An electron microscope's high-voltage supply stands under a two-part cover of 1.5 mm painted sheet steel. On its roof, a space kept for a junction needs a closed cover. No line enters this space at present.

Datum: top of the front roof, on the microscope's centreline (x = 0) and the seam between the halves (y = 0, rear positive).

- Enclose x 175 to 268, y -16 to +56 and 50 mm of height, on top and all four sides.
- Stay fixed to the front half. Here its roof ends at y = -0.3, except for a tongue from x = 178.6 to 205.4 that reaches y = +74.
- Let the rear half slide out backwards underneath; its roof lies 0.6 mm lower.
- Stay within x 120 to 272 and y -25 to +73, clear of a cable in front and a post behind.
- Carry only its own weight, in a laboratory at 18 to 25 °C.
- 100 a year.

The space is 72 mm deep, but most of it lies behind the seam, over a roof that must slide away. The cover therefore stands on the front half and bridges the rear one.

I fold it from 1.5 mm DC01 sheet as an open-bottomed box, 101 × 79 × 58 mm. Laser cutting and bending need no special tool to repay at 100 a year, and the steel can be welded to the steel roof, so the box has no screw holes or feet.

It runs from x = 171 to 272 and from y = -19 to +60. That leaves 98 × 76 × 56.5 mm inside. The front wall and the first 17 mm of each side wall stand on the front roof; the rear wall crosses the tongue, which supports the far end. All four walls end level with the front roof, so the rear half keeps its 0.6 mm gap.

The front and rear walls cover the side walls' edges, with 0.2 mm between them for folding. The coating is powder, applied together with the roof.

The model, in OpenSCAD:

```openscad
// Junction cover. The origin is on the floor under the microscope's beam; the brief's datum lies at x = 0, y = 308, z = 850.

$fn = 96;

SEAM = 0.2;  // between the flanges of a folded box
HOUSING_T = 1.5;
TANK_COVER_TOP = 850;
JUNCTION_COVER = [[171, 272], [289, 368], [TANK_COVER_TOP, 908]];

// Points of an arc about centre, from angle a0 to a1.
function arc(centre, r, a0, a1, steps = $fn / 4) =
    [for (i = [0 : steps])
        let (a = a0 + (a1 - a0) * i / steps)
        centre + r * [cos(a), sin(a)]];

// Bend and flange in section: x runs inwards from the outer face, y up to the top.
module section(t, depth) {
    bend = 2 * t;
    polygon(concat(
        [[bend + t, 0]],
        arc([bend, -bend], bend, 90, 180),
        [[0, -depth], [t, -depth]],
        arc([bend, -bend], t, 180, 90),
        [[bend + t, -t]]
    ));
}

// Flange along x, centred, with its outer face on y = 0.
module flange(full, t, depth, tuck) {
    bend = 2 * t;
    rotate([90, 0, 90])
        linear_extrude(full - 2 * bend, center = true)
            section(t, depth);
    translate([-full / 2 + tuck, 0, -depth])
        cube([full - 2 * tuck, t, depth - bend - t / 2]);
}

// Sheet with its outer face on z = 0 and a flange down each side; inside radius t.
module folded(w, h, t, depth) {
    bend = 2 * t;
    translate([-w / 2 + bend, -h / 2 + bend, -t])
        cube([w - 2 * bend, h - 2 * bend, t]);
    for (side = [0, 180]) {
        rotate([0, 0, side])
            translate([0, -h / 2, 0])
                flange(w, t, depth, 0);
        // at a square corner one flange covers the other's edge
        rotate([0, 0, side + 90])
            translate([0, -w / 2, 0])
                flange(h, t, depth, t + SEAM);
    }
}

// Folded sheet on a box: its flat lies on top, its flanges on the four sides.
module tray(xs, ys, zs, t) {
    translate([(xs[0] + xs[1]) / 2, (ys[0] + ys[1]) / 2, zs[1]])
        folded(xs[1] - xs[0], ys[1] - ys[0], t, zs[1] - zs[0]);
}

tray(JUNCTION_COVER[0], JUNCTION_COVER[1], JUNCTION_COVER[2], HOUSING_T);
```
